Every robot arm needs a lasting label with its type, serial number, mass and supply, fixed where it can be read beside the cable entry. The flat side wall of the iron base offers four M3 threads, 6 mm deep, at the corners of a rectangle 66 mm long and 56 mm high; the wall's rear edge lies 48 mm from the middle of that rectangle. The label carries no load but meets oil mist and cleaning cloths for the life of the machine, and 1,000 are made a year.

Oil and wiping rule out a paper or film label, so this is a metal plate held by screws. Aluminium 5052-H32 does not rust where the paint gets scratched, and 1 mm sheet lies flat between four screws.

The plate is 74 x 64 mm. That puts each screw 4 mm from the edges, leaves the middle free for text, and ends 11 mm short of the wall's rear edge. Holes of 3.4 mm give the M3 screws a little play against the cast base, and corners of 3 mm radius do not catch a cloth.

It is laser cut, tumbled to take off the burr, and painted dark grey. That alone would leave it blank, so a marking laser then burns four lines through the paint to the bright metal, where neither oil nor cloth wipes them off: "Six-axis tending arm", "Serial no." with the machine's own number, "Mass 152 kg", and "Supply 220 V, 5.06 kVA". The letters are 3 mm high and take about 2.5 mm each, so the longest line, of 22 characters, is 55 mm long and fits the 60 x 50 mm between the screw heads.

The part in CadQuery (millimetres):

```python
"""Rating plate."""

import cadquery as cq

CLEAR = {2.5: 2.9, 3: 3.4, 4: 4.5, 5: 5.5, 6: 6.6, 8: 9, 10: 11, 12: 13.5, 16: 18}

# laser marked through the paint, in letters 3 mm high: "Six-axis tending arm", "Serial no." and number, "Mass 152 kg", "Supply 220 V, 5.06 kVA"
result = (
    cq.Workplane("XY")
    .box(74, 64, 1, centered=(True, True, False))
    .edges("|Z")
    .fillet(3)
    .faces(">Z")
    .workplane(origin=(0, 0, 1))
    .rarray(66, 56, 2, 2)
    .hole(CLEAR[3])
)
```
